Beside the drive sprocket of a rubber track, a drum must carry one edge band of the belt round the corner. It is centred on a 34 mm hub and seated on the hub's 68 mm flange, which has three M5 threads for it on a 52 mm circle; from that flange's face, the belt's centre line is 13 mm back, its inward lugs reach to 3 mm forward and hang 26 mm in from the belt's inner face, which runs at a radius of 66.6 mm, and a fixed side plate stands 20 mm forward, from which six M6 button heads stand out 3.3 mm towards the drum, on a 90 mm circle about its axis. Belt load on the drum is up to 670 N, water and grit get in, and 20 are needed yearly.

Grit, water and a rubber belt call for a plastic that neither rusts nor swells much. I turn the drum from acetal rod.

The lugs decide its profile. A boss 68 mm across and 5 mm long passes under them: their tips run at 66.6 - 26 = 40.6 mm radius, 6.6 mm clear of it. The rim then starts at 5 mm, 2 mm past the lugs' edge. It is 133.2 mm across and 10 mm wide, with 1 mm chamfers.

The drum ends at 15 mm. Three M5 screw heads on washers add 3.75 mm, which still clears the side plate. The plate's own screw heads reach to 20 - 3.3 = 16.7 mm, 1.7 mm clear of the drum; the drum's screws turn inside their circle, within 31 mm radius against 39.7 mm. The bore is 34.1 mm.

Nine 22 mm holes on a 96 mm circle let grit wash out from behind the rim. Between them 10.8 mm remains, so even one web alone would see 670 / (10.8 × 10) = 6.2 MPa.

The model, in CadQuery:

```python
"""Inner drum."""

import math
import cadquery as cq

CLEAR = {2: 2.4, 3: 3.4, 4: 4.5, 5: 5.5, 6: 6.6, 8: 9, 10: 11}

BELT_T = 10
BELT_PITCH = 50
SPROCKET_TEETH = 9
SPROCKET_T = 10
PITCH_R = SPROCKET_TEETH * BELT_PITCH / (2 * math.pi)
IDLER_D = round(2 * PITCH_R - BELT_T, 1)
HUB_D = 34
HUB_FLANGE = 68
HUB_FLANGE_T = 8
HUB_PCD = 52
DRUM_RIM, DRUM_HOLE, DRUM_PCD = (18, 28), 22, 96  # the rims carry the belt beside its lugs

INNER_DRUM_L = DRUM_RIM[1] - SPROCKET_T / 2 - HUB_FLANGE_T

length = INNER_DRUM_L
bore, rim = HUB_D + 0.1, length - DRUM_RIM[1] + DRUM_RIM[0]

# A boss from z = 0, which stays under the belt's lugs, and the rim at its end.
disc = (
    cq.Workplane("XY")
    .circle(HUB_FLANGE / 2)
    .extrude(rim)
    .faces(">Z")
    .workplane()
    .circle(IDLER_D / 2)
    .extrude(length - rim)
    .faces(">Z")
    .workplane()
    .hole(bore)
)
disc = disc.edges(cq.selectors.RadiusNthSelector(-1)).chamfer(1)
disc = disc.faces("<Z").edges().chamfer(0.5)
disc = disc.faces(">Z").edges(cq.selectors.RadiusNthSelector(0)).chamfer(0.5)

disc = (
    disc.faces(">Z")
    .workplane(origin=(0, 0, length))
    .polarArray(HUB_PCD / 2, 0, 360, 3)
    .hole(CLEAR[5])
    .faces(">Z")
    .workplane(origin=(0, 0, length))
    .polarArray(DRUM_PCD / 2, 0, 360, SPROCKET_TEETH)
    .hole(DRUM_HOLE)
)

result = disc
```
